Please design the return spring for a press tool's stripper plate. It pushes the plate back after each stroke.

Take the lower pocket floor as datum. The upper seat is flat and parallel to it, at 152 mm with the spring free, 144 mm with the tool open, 117 mm in production strokes and 97 mm in short-run strokes. A setting error can bring it to 92 mm, where the spring must not be solid.

On the same axis there is either a 25 mm hole round the spring or a 12.5 mm rod through it. Each must guide it alone, with at most 1 mm of play on diameter.

Force: at least 400 N at 117 mm and 650 to 900 N at 97 mm. Life: a million strokes between 144 and 117 mm. Each end must bear round at least 240°.

Expect oil mist, damp storage and up to 100 °C. It must show the ISO 10243 light-load colour. We need 50,000 a year.

Hole and rod leave a ring that the wire has to fill, so I wind flat spring-steel wire on edge: 5.4 mm wide, 24.1 mm outside, 13.3 mm bore. With 0.06 mm of green powder the play is 0.78 and 0.68 mm.

Thickness then sets the rate. With 2.7 mm wire and 28.25 active turns I estimate 14 N/mm: 490 N at 117 mm and 770 N at 97 mm. Coated, it goes solid at 1.2 + 29.25 × 2.82 = 83.7 mm, clear of 92.

One closed turn at each end is ground down to a 0.6 mm tip, which gives a 280° flat. The tip lies 0.01 mm under the next turn and closes onto it at first load.

The wire is coiled cold and stress relieved. Its ends are ground before shot peening, so that nothing cuts the peened skin; peening is there for the million strokes. Coating follows, then pressing solid to settle the length. The 0.8 mm corners help the powder cover the edges.

CAD program (CadQuery, mm):

```python
"""Spring."""

import math

import cadquery as cq

FREE_LENGTH = 152
OUTER_D = 24.1  # runs in the ISO 10243 hole of 25
WIRE_W = 5.4  # radial; leaves a bore of 13.3 for the ISO 10243 rod of 12.5
WIRE_T = 2.7  # axial, as coiled
WIRE_R = 0.8  # corners
ACTIVE_TURNS = 28.25  # right-handed, between two closed turns
TIP_T = 0.6  # wire left at the tip; the ground face then spans 280 degrees
TIP_SLANT = 40  # of the wire's sheared end, from the radius at the bore
OUTER_R = OUTER_D / 2
MEAN_R = OUTER_R - WIRE_W / 2
INNER_R = OUTER_R - WIRE_W
END_PITCH = WIRE_T + 0.01  # closed: powder can't enter the hairline, and from 4 N the tip bears steel on steel
ACTIVE_Z = TIP_T + WIRE_T / 2  # middle of the wire where the turns open
TIP_FACE = cq.Plane(
    origin=(INNER_R, 0, 0),
    xDir=(0, 0, 1),
    normal=(-math.sin(math.radians(TIP_SLANT)), -math.cos(math.radians(TIP_SLANT)), 0),
)


def active_pitch(length):
    return (length - 2 * ACTIVE_Z) / ACTIVE_TURNS


def coil(first, last, pitch):
    """Wire wound about Z from one turn count to another; turn 0 lies on +X, where the turns open."""
    z = ACTIVE_Z + first * pitch
    helix = cq.Wire.makeHelix(pitch, (last - first) * pitch, MEAN_R, center=cq.Vector(0, 0, z))
    section = cq.Sketch().rect(WIRE_W, WIRE_T).vertices().fillet(WIRE_R)
    return (
        cq.Workplane("XZ", origin=(MEAN_R, 0, z))
        .placeSketch(section)
        .sweep(helix, isFrenet=True)
        .rotate((0, 0, 0), (0, 0, 1), 360 * first)
    )


length = FREE_LENGTH

# First quarter of the closed turn; its slanted tip laps onto the next turn
end_turn = coil(-9 / 8, -3 / 4, END_PITCH).cut(
    cq.Workplane(TIP_FACE).rect(4 * OUTER_D, 4 * OUTER_D).extrude(2 * OUTER_D)
)
# Rest of the turn, and the ground bearing face
end_turn = end_turn.union(coil(-3 / 4, 0, END_PITCH)).cut(
    cq.Workplane("XY").rect(4 * OUTER_D, 4 * OUTER_D).extrude(-OUTER_D)
)

pitch = active_pitch(length)
whole = int(ACTIVE_TURNS)
spring = cq.Workplane("XY")
# Active turns
turn = coil(0, 1, pitch)
for n in range(whole):
    spring.add(turn.translate((0, 0, n * pitch)))
if ACTIVE_TURNS > whole:
    spring.add(coil(whole, ACTIVE_TURNS, pitch))
# Closed ends; the far one is like the near one
spring.add(end_turn)
spring.add(
    end_turn.rotate((0, 0, 0), (1, 0, 0), 180)
    .rotate((0, 0, 0), (0, 0, 1), 360 * ACTIVE_TURNS)
    .translate((0, 0, length))
)

result = spring.combine()
```
